This upright wall stands behind the front of a laboratory chiller and carries its condenser and display. Datum: top of the base's floor, on the centreline, at the wall's front face.

- Base: clearance holes for M4 at x ±60, 11 behind the datum face.
- Lid: underside at z 451.5. Case: 198 wide inside.
- Condenser, behind: air face 130 x 256, centred at z 156.75; M4 threads at x ±75.5, z 66.75 and 246.75. With its fans it weighs about 2.5 kg.
- Tank shelf, behind: M4 threads at x ±55, z 314.5.
- Front panel, in front: M3 pillars at x ±82, z 10.5 and 297.
- Display board, in front: M3 holes 136 x 84, centred at z 383. Its cable passes at x −62, z 388, in a grommet for a 20 hole.
- Cable tie mount, behind: pushed into a 4.8 hole at x −30, z 363.5.
- An 8 mm level tube crosses at x −82, z 316 and 446.5.

Indoor air, some condensation. 600 a year.

The wall holds parts on both faces and has a large hole in the middle, so it needs stiff edges. I make it a channel of 1.5 mm DC01 steel, cut on the turret punch and folded, with 18 mm flanges to the rear at top and bottom. The lower flange screws to the base; the upper one comes up under the lid. The wall is 451 mm high, 0.5 mm less than the space there. The powder on both flanges takes about 0.2 mm of that, which leaves 0.3 mm for the folds' tolerance; at the full 451.5 mm the powder alone would hold the lid up by 0.2 mm.

The air opening is 130 x 256 mm, exactly the condenser's face, so the frame covers no fins. At 180 mm overall width, 25 mm of sheet remains on each side for the condenser's screws and the pillars.

Threads are tapped collars. They make 1.5 mm sheet 2.8 mm deep, four turns of M4. The display's four holes are 4.2 mm for clinched standoffs.

Two notches in the left edge let the level tube through. Black powder protects the cut edges, and the grommet's hole is 20.2 mm to leave room for the coat.

The part in CadQuery (millimetres):

```python
"""Bulkhead. The origin lies 33 in front of the brief's datum and 11.5 below it."""

import cadquery as cq

WIDTH = 200
HEIGHT = 455
SKIN, PLATE = 1, 1.5  # outer panels, chassis
FOOT_H = 10
HALF, BOTTOM = WIDTH / 2, FOOT_H - SKIN
TOP = BOTTOM + HEIGHT
FRONT_SEAM = 33
WINDOW_Z = 394.5
DISPLAY_HOLES = (136, 84)
DISPLAY_PLUG = (-62, 5)
FLANGE = 18
LID_GAP = 0.5  # room for the coat and the folds' tolerance
DECK = FOOT_H + PLATE
SHELF_Z = 316.5
BULKHEAD_HALF = 90
COLLAR_H, CLINCH_D = 1.3, 4.2  # tapped collars; holes for M3 clinch parts
CLEAR = {3: 3.6, 4: 4.8}  # ISO 273 coarse, for holes across bends
GROMMET_D = 20
TUBE_PITCH = 25
TUBES = 20
LOW_TUBE = 49.5
FIN = (44, 256)
CORE_HALF = 65
CORE_Z = LOW_TUBE + (TUBES - 1) * TUBE_PITCH / 4
FOAM = 13
TANK_H = 108
TANK_Z = SHELF_Z + FOAM
TANK_TOP = TANK_Z + PLATE + TANK_H
SIGHT_LOW = 324.5
ELBOW_H = 19
SIDES = (-1, 1)

# (x, z) on the web, (x, y) on the bottom flange
GROMMET_AT = [(DISPLAY_PLUG[0], WINDOW_Z + DISPLAY_PLUG[1])]
PUSH_AT = [(-30, 375)]
BULKHEAD_FIX = [(s * 60, FRONT_SEAM + 11) for s in SIDES]
SHELF_FIX = [(s * 55, SHELF_Z + 9.5) for s in SIDES]
CORE_FIX = [(s * 75.5, CORE_Z + dz) for s in SIDES for dz in (-90, 90)]
POST_FIX = [(s * 82, z) for s in SIDES for z in (22, 308.5)]
DISPLAY_FIX = [(i * DISPLAY_HOLES[0] / 2, WINDOW_Z + j * DISPLAY_HOLES[1] / 2) for i in SIDES for j in SIDES]
SIGHT_TOP = TANK_TOP + ELBOW_H  # the tube's upper end opens into the tank's roof, so it traps no air


def box(x, y, z):
    return (
        cq.Workplane("XY")
        .box(x[1] - x[0], y[1] - y[0], z[1] - z[0], centered=False)
        .translate((x[0], y[0], z[0]))
    )


back, top = FRONT_SEAM + FLANGE, TOP - SKIN - LID_GAP
bend = 2 * PLATE  # outer radius
inner = bend - PLATE

part = (
    cq.Workplane("YZ")
    .workplane(offset=-BULKHEAD_HALF)
    .moveTo(back, top)
    .lineTo(FRONT_SEAM + bend, top)
    .tangentArcPoint((-bend, -bend))
    .lineTo(FRONT_SEAM, DECK + bend)
    .tangentArcPoint((bend, -bend))
    .lineTo(back, DECK)
    .lineTo(back, DECK + PLATE)
    .lineTo(FRONT_SEAM + bend, DECK + PLATE)
    .tangentArcPoint((-inner, inner))
    .lineTo(FRONT_SEAM + PLATE, top - bend)
    .tangentArcPoint((inner, inner))
    .lineTo(back, top - PLATE)
    .close()
    .extrude(2 * BULKHEAD_HALF)
)

part = part.cut(box((-CORE_HALF, CORE_HALF), (0, back), (CORE_Z - FIN[1] / 2, CORE_Z + FIN[1] / 2)))  # air opening
for z in ((SIGHT_LOW - 6, SIGHT_LOW + 11), (SIGHT_TOP - 9, TOP)):  # notches, clear of the sight tube
    part = part.cut(box((-HALF, -68), (0, back), z))

# tapped collars in the bottom flange
part = (
    part.copyWorkplane(cq.Workplane("XY", origin=(0, 0, DECK)))
    .pushPoints(BULKHEAD_FIX)
    .circle((4 + PLATE) / 2)
    .extrude(PLATE + COLLAR_H)
    .pushPoints(BULKHEAD_FIX)
    .circle(4 / 2)
    .cutBlind(4)
)

# tapped collars and holes in the web
part = (
    part.copyWorkplane(cq.Workplane("XZ", origin=(0, FRONT_SEAM, 0)))
    .pushPoints(POST_FIX)
    .circle((3 + PLATE) / 2)
    .extrude(-(PLATE + COLLAR_H))
    .pushPoints(POST_FIX)
    .circle(3 / 2)
    .cutBlind(-4)
    .pushPoints(SHELF_FIX + CORE_FIX + PUSH_AT)
    .circle(CLEAR[4] / 2)
    .cutBlind(-4)
    .pushPoints(DISPLAY_FIX)
    .circle(CLINCH_D / 2)
    .cutBlind(-4)
    .pushPoints(GROMMET_AT)
    .circle((GROMMET_D + 0.2) / 2)  # room for the coat
    .cutBlind(-4)
)

result = part
```
